A front panel outdoors has a recess with mains switchgear, keys and indicator lamps. It needs a door that lets people see the lamps while shut. Datum: hinge axis, at the lower lug's middle; x to the right, z up, millimetres.

- Recess: x 30 to 200, z 49 to 173. The panel's face lies 9 behind the axis.
- Hinge lugs on the panel, 6 across and 4.1 tall, at z 0 and 221.6, each for a 2 mm pin.
- Two M4 threads in the panel at x 217, z 53 and 169, each with a seat 2 in front of the panel.
- A foam gasket on the panel, 4 thick, is to be pressed to 2.5. It passes the lugs on their inside, at x 5 to 9; between them, from z 3.8 to 217.8, it reaches out to x -3.5.
- It opens 90° past a fixed edge that stands forward at x 238 up to z 184, then slopes to x 181, z 242.
- Water jets and sun; opened by hand. Mains behind it calls for a self-extinguishing material. 4,000 a year.

Seeing the lamps means a transparent door, and the mains behind it means a V0 grade, so I take smoked polycarbonate, injection moulded. The grade must be UV-stabilised too, since plain polycarbonate yellows and turns brittle in the sun.

The door ends at x 236, which leaves 2 mm to the fixed edge, and its right-hand corners are cut at 45° to follow the slope. It is a tray 12.5 mm deep with a 2.5 mm wall and 1° of draft.

The gasket must not be crushed by a strong hand on the screws. Two posts therefore reach past the rim to the seats, and set the gap at 2.5 mm. The screw heads sit deep in these posts.

Ribs of 1.4 mm on a 26 mm grid stiffen the border; a field of 180 x 124 mm stays free of them for the view. A 9 mm deep grip with a finger bar opens the door. Two pockets clear the hinge lugs, and the pin holes are drilled through the rim after moulding.

Each pocket opens the tray's left wall over 5.4 mm, since the lug swings out there as the door opens. With the tray's own walls alone, nothing would press the gasket where it passes inside the lug, and water jets would reach the mains. Each pocket therefore has an inner wall down to the rim's edge: 2.5 mm thick at x 6 to 8.5, and 3.5 mm thick on the side toward the other lug, at z 2.7 to 6.2 and 215.4 to 218.9. The pin holes, 10 mm deep from the door's edge, end blind in it. Water would also get in along the two screws, since their holes pass through the door inside the gasket: each screw has a bonded sealing washer under its head, at most 9 mm across to fit the post's bore.

The model, in build123d:

```python
"""Door, shut. x and z run as in the brief, and y to the rear; the brief's datum lies at x 5, y -287, z 99.2."""

import math
from build123d import *

ADD = Mode.ADD
CUT = Mode.SUBTRACT


def grid(across, up, pitch_a, pitch_b, about=(0, 0)):
    return [(about[0] + (i - (across - 1) / 2) * pitch_a, about[1] + (j - (up - 1) / 2) * pitch_b) for j in range(up) for i in range(across)]


CLEAR = {1.6: 1.8, 2: 2.2, 2.2: 2.5, 2.9: 3.2, 3: 3.4, 4: 4.5, 4.2: 4.6, 5: 5.5, 6: 6.6}
WALL_Y = 275
PANEL = 3
FACE_Y = -WALL_Y - PANEL
TRAY = 2
DOOR = [(2, 94, 3), (194, 94, 16), (241, 141, 16), (241, 279, 16), (194, 326, 16), (2, 326, 3)]  # it opens past the fixed edge
DOOR_GAP = 2.5
DOOR_BACK, DOOR_DEEP, DOOR_WALL = FACE_Y - DOOR_GAP, 15 - DOOR_GAP, 2.5
DOOR_AXIS, DOOR_LUGS, DOOR_PIN = (5, -287), (99.2, 320.8), 2
DOOR_SCREWS, DOOR_SEAT = [(222, 152), (222, 268)], 5


def level(z):
    return Plane.XY.offset(z)


def front(y):
    """Sketch plane with x and z as its axes; it looks toward -y."""
    return Plane.XZ.offset(-y)


def outline(points, on=Plane.XY, r=0):
    """A polygon. A point's third number, or else r, rounds that corner."""
    with BuildSketch(on) as sketch:
        Polygon(*[p[:2] for p in points], align=None)
        for p in points:
            if radius := p[2] if len(p) > 2 else r:
                fillet(sketch.vertices().sort_by_distance((p[0], p[1], 0))[0], radius)
    return sketch.sketch


def plate(long, wide, r=0, on=Plane.XY, at=((0, 0),)):
    with BuildSketch(on) as sketch:
        with Locations(*at):
            if 2 * r >= min(long, wide):
                SlotOverall(max(long, wide), min(long, wide), rotation=90 * (wide > long))
            elif r:
                RectangleRounded(long, wide, r)
            else:
                Rectangle(long, wide)
    return sketch.sketch


def discs(d, at=((0, 0),), on=Plane.XY):
    with BuildSketch(on) as sketch:
        with Locations(*at):
            Circle(d / 2)
    return sketch.sketch


def beside(points, gap, closed=False):
    """The line that runs gap to the left of these points, with its corner radii changed to suit."""
    out, count = [], len(points)
    for k, p in enumerate(points):
        here = Vector(*p[:2])
        a = (here - Vector(*points[k - 1][:2])).normalized() if k or closed else None
        b = (Vector(*points[(k + 1) % count][:2]) - here).normalized() if k < count - 1 or closed else a
        a = b if a is None else a
        q = here + Vector(-a.Y - b.Y, a.X + b.X) * (gap / (1 + a.dot(b)))
        out.append((q.X, q.Y, *(max(r - math.copysign(1, a.cross(b).Z) * gap, 0.3) for r in p[2:])))
    return out


def inset(points, gap):
    """A counter-clockwise outline, gap smaller all round."""
    return beside(points, gap, closed=True)


def drafted(sketch, amount, draft=1, mode=ADD):
    """Extrudes a sketch, narrowing as it goes."""
    extrude([face if amount > 0 else -face for face in sketch.faces()], abs(amount), taper=draft, mode=mode)


def holes(d, at, on, depth):
    extrude(discs(d, at, on), depth, mode=CUT)


def door_blank():
    """As it leaves the mould."""
    back, skin = front(DOOR_BACK), front(DOOR_BACK - DOOR_DEEP)
    under, grip_at, grip, grip_deep, pitch = skin.offset(-DOOR_WALL), [(178, 210)], (72, 90), 9, 26
    with BuildPart() as door:
        drafted(outline(DOOR, back), DOOR_DEEP, 1)
        chamfer(door.faces().sort_by(Axis.Y)[0].edges(), 1.2)
        drafted(outline(inset(DOOR, DOOR_WALL)[1:5] + [(2 + DOOR_WALL, 326 - DOOR_WALL), (2 + DOOR_WALL, 94 + DOOR_WALL)], back), DOOR_DEEP - DOOR_WALL, 1, CUT)
        ribs = plate(1.4, 240, 0, under, grid(8, 1, pitch, 0, (122, 210))) + plate(250, 1.4, 0, under, grid(1, 8, 0, pitch, (122, 210)))
        clear = plate(180, 124, 12, under, [(122, 210)])
        border = plate(182.8, 126.8, 13.4, under, [(122, 210)])
        extrude(((ribs + border) & outline(inset(DOOR, 1.5), under)) - clear - plate(40, 140, 0, under, [(222, 210)]), -2.5)
        drafted(plate(grip[0] + 2 * DOOR_WALL, grip[1] + 2 * DOOR_WALL, 8.5, under, grip_at), -grip_deep, 3)
        drafted(plate(*grip, 6, skin, grip_at), -grip_deep, 3, CUT)
        drafted(plate(3, grip[1] + 1, 0, skin.offset(-grip_deep), [(200, 210)]), grip_deep - 1, 1)  # finger bar
        drafted(discs(14, DOOR_SCREWS, under), DOOR_WALL + TRAY - DOOR_DEEP - DOOR_GAP, 1)
        drafted(discs(9.4, DOOR_SCREWS, skin), DOOR_SEAT - DOOR_DEEP - DOOR_GAP, 1, CUT)
        holes(CLEAR[4], DOOR_SCREWS, front(FACE_Y), DOOR_DEEP)  # a bonded sealing washer goes under each head
        drafted(plate(10.2, 10.1, 0, under, [(DOOR_AXIS[0] + 3.6, z) for z in (DOOR_LUGS[0] + 1.35, DOOR_LUGS[1] - 1.35)]), DOOR_WALL - DOOR_DEEP)  # leaves an inner wall round each lug's room, which presses the gasket
        drafted(plate(12, 5.4, 0, back, [(DOOR_AXIS[0], z) for z in DOOR_LUGS]), DOOR_DEEP - DOOR_WALL, 1, CUT)  # room for the hinge lugs
    return door.part


with BuildPart() as door:
    add(door_blank())
    holes(DOOR_PIN + 0.2, [DOOR_AXIS], level(90), 14)
    holes(DOOR_PIN + 0.2, [DOOR_AXIS], level(330), -14)

result = door.part
```
